Three thin motor leads, 2.5, 2.5 and 2 mm, must cross a robot's tilt joint, which turns 120° each way. They wind up and unwind like a clock spring, and I need the spool at the turning centre. They mustn't flex tighter than a 20 mm radius, and beyond the spool they must lie still.

Zero is the outer face of a hollow steel trunnion that turns with the tool; plus is outward. Trunnion: 54 mm across, 22 mm bore, 16 mm long. Four M3 cap heads stand on its face on a 43 mm circle, the first at 45°; two M3 threads on 28 mm, at ±90°, are for you. The spool turns in a 76 mm round pocket up to +14, then under a cover of 70 mm inside, closed at +23. A screwed lid, 4 mm deep, will shut your outer end. The leads go on through the trunnion's bore. Sixty a year.

The 20 mm limit sets the drum: at 38 mm across, a 2.5 mm lead winds on it at a 20.25 mm radius. A 74 mm flange under the coil keeps the leads off the pocket's floor and clears its wall by 1 mm.

From the drum's face a curved gate, 2.8 mm wide, leads them in to the axis. It is 6.5 mm deep and the three leads stack to 7, so the lid squeezes them by 0.5 mm. Past that point they no longer move.

The gate curves at a 10 mm radius, and the first 7 mm of that curve lie outside the drum's face, where the lid's 38 mm hub does not press. With a plain round drum the leads would flex there, at half the radius allowed. So the gate's outer wall runs on past the face as a horn, 1.2 mm thick at its tip. From the curve's first millimetre on, the leads lie between two walls, with 0.3 mm of play, or 0.8 mm for the thin one. Over 7 mm that changes their bend by less than straightening from a 20 mm radius does.

The coil's outer turns pass over the horn. Its back is as round as the drum, so they lie on it at 20 mm or more, and its tip is rounded by 0.5 mm, so it does not cut into them. Please allow some 4 mm more lead in the coil, so that they rise onto the tip without a kink.

A stem, 21.7 mm outside and 19 inside, lines the trunnion and stands 1 mm past its end, which keeps the leads off the steel edges.

The curved slot and thin stem in one piece suit powder printing in PA12, with no mould. Pockets underneath take the trunnion's screw heads, and two M3 through the lid hold the spool.

The part in build123d (millimetres):

```python
"""Lead spool."""

import math
from typing import NamedTuple
from build123d import *

class Holes(NamedTuple):
    """A pattern of holes, drilled into the face `plane`."""
    plane: Plane
    points: list
    d: float
    depth: float
    kind: str = "through"  # through, blind, reamed, tapped or tapped through
    sink: float = 0  # diameter of a countersink
    recess: tuple = ()  # diameter and depth of a counterbore
    fine: float = 0  # pitch of a fine thread


PITCH = {2: 0.4, 3: 0.5, 4: 0.7, 5: 0.8, 6: 1, 8: 1.25, 10: 1.5, 12: 1.75}  # ISO coarse
CLEAR = {3: 3.4, 4: 4.5, 5: 5.5, 6: 6.6, 8: 9, 10: 11, 12: 13.5}
BELOW = (Align.CENTER, Align.CENTER, Align.MAX)
WAYS = {"+X": (1, 0, 0), "-X": (-1, 0, 0), "+Y": (0, 1, 0), "-Y": (0, -1, 0), "+Z": (0, 0, 1), "-Z": (0, 0, -1)}


def facing(way, at, centre=(0, 0, 0)):
    """The plane that looks along `way` at that coordinate. Its x is X, or Y if it looks along X."""
    origin = [at if axis == way[1] else value for axis, value in zip("XYZ", centre)]
    return Plane(origin, x_dir=(0, 1, 0) if way[1] == "X" else (1, 0, 0), z_dir=WAYS[way])


def polar(r, angle):
    return r * math.cos(math.radians(angle)), r * math.sin(math.radians(angle))


def ring(circle, count, start=0):
    return [polar(circle / 2, start + 360 * k / count) for k in range(count)]


def pitch_of(holes):
    return holes.fine or PITCH[holes.d]


def drill(*patterns):
    for holes in patterns:
        with Locations(*[holes.plane.location * Pos(x, y) for x, y in holes.points]):
            Cylinder(holes.d / 2, holes.depth, align=BELOW, mode=Mode.SUBTRACT)
            if holes.kind == "tapped":  # the drill goes three pitches past the thread
                Cylinder(round(holes.d - pitch_of(holes), 1) / 2, holes.depth + 3 * pitch_of(holes), align=BELOW, mode=Mode.SUBTRACT)
            if holes.recess:
                Cylinder(holes.recess[0] / 2, holes.recess[1], align=BELOW, mode=Mode.SUBTRACT)
            if holes.sink:
                Cone(holes.d / 2, holes.sink / 2, (holes.sink - holes.d) / 2, align=BELOW, mode=Mode.SUBTRACT)


def chamfered(profile):
    """The corners of a turned profile, (r, z); a third number is a chamfer on that corner."""
    points = []
    for before, corner, after in zip([profile[-1], *profile], profile, [*profile[1:], profile[0]]):
        for other in (before, after) if len(corner) == 3 else ():
            share = corner[2] / math.dist(corner[:2], other[:2])
            points.append(tuple(a + (b - a) * share for a, b in zip(corner[:2], other)))
        if len(corner) == 2:
            points.append(corner)
    return points


def outline(plane, points, radius=0):
    """A polygon on a plane, with rounded corners."""
    turn = sum(a[0] * b[1] - a[1] * b[0] for a, b in zip(points, [*points[1:], points[0]]))
    with BuildSketch(plane) as sketch:
        Polygon(*(points if turn > 0 else points[::-1]), align=None)
        if radius:
            fillet(sketch.vertices(), radius)
    return sketch.sketch


def spin(profile, plane=Plane.XY, mode=Mode.ADD):
    """Revolves a profile about the normal of a plane."""
    section = Plane(plane.origin, x_dir=plane.x_dir, z_dir=-plane.y_dir)
    revolve(outline(section, chamfered(profile)), Axis(plane.origin, plane.z_dir), mode=mode)


IDLE_CHEEK = -34
CHEEK_WEB = 8
TRUNNION_SEAT = IDLE_CHEEK - CHEEK_WEB
HAND_LOW = IDLE_CHEEK + 2
TRUNNION_BORE = 22
TRUNNION_TIP = HAND_LOW + 3
TRUNNION_BACK = TRUNNION_SEAT - 3
TRUNNION_SCREWS, SPOOL_SCREWS = ring(43, 4, 45), ring(28, 2, 90)
FINE_D = 2.5
SPOOL_D, SPOOL_FLANGE, SPOOL_DRUM, SPOOL_TOP, SPOOL_BORE, SPOOL_STEM = 74, 4.5, 38, 11, 19, TRUNNION_BACK - TRUNNION_TIP - 1
GATE_R, GATE_ANGLE, GATE_WIDTH = (SPOOL_DRUM + FINE_D) / 4, 165, FINE_D + 0.3  # half a circle from the drum's face to the axis
GATE_HORN, GATE_NOSE = 1.2, 0.5  # the gate's outer wall runs on past the drum as a horn: its thickness at the tip, and the radius of the tip's edges
HORN_TIP = 2 * GATE_R + GATE_WIDTH / 2 + GATE_HORN  # from the axis

bore, stem = SPOOL_BORE / 2, TRUNNION_BORE / 2 - 0.15
with BuildPart() as spool:
    spin([(bore, SPOOL_STEM, 0.5), (stem, SPOOL_STEM), (stem, 0), (SPOOL_D / 2, 0), (SPOOL_D / 2, SPOOL_FLANGE, 1), (SPOOL_DRUM / 2, SPOOL_FLANGE), (SPOOL_DRUM / 2, SPOOL_TOP), (bore, SPOOL_TOP)])
    with BuildSketch(Plane.XY.offset(SPOOL_FLANGE)):  # the horn's back is the drum's own round, moved out over the gate
        with Locations(polar(HORN_TIP - SPOOL_DRUM / 2, GATE_ANGLE)):
            Circle(SPOOL_DRUM / 2)
        with Locations(Rot(0, 0, GATE_ANGLE) * Pos(0, GATE_NOSE)):  # it leaves the way to the gate's mouth open
            Rectangle(SPOOL_D, SPOOL_D, align=(Align.CENTER, Align.MIN), mode=Mode.INTERSECT)
        Circle(SPOOL_DRUM / 2 - 1, mode=Mode.SUBTRACT)
    extrude(amount=SPOOL_TOP - SPOOL_FLANGE)
    with BuildSketch(Plane.XY.offset(SPOOL_FLANGE)):
        with BuildLine(mode=Mode.PRIVATE) as gate:
            CenterArc(polar(GATE_R, GATE_ANGLE), GATE_R, GATE_ANGLE, 170)
        SlotArc(gate.edge(), GATE_WIDTH)
    extrude(amount=SPOOL_TOP, mode=Mode.SUBTRACT)
    fillet(spool.edges().filter_by(Axis.Z).sort_by_distance((*polar(HORN_TIP - GATE_HORN / 2, GATE_ANGLE), SPOOL_TOP))[:2], GATE_NOSE)
    drill(Holes(facing("-Z", 0), TRUNNION_SCREWS, 6.2, 3.2), Holes(facing("+Z", SPOOL_TOP), SPOOL_SCREWS, CLEAR[3], SPOOL_TOP))  # the first take the heads of the trunnion's screws

result = spool.part
```
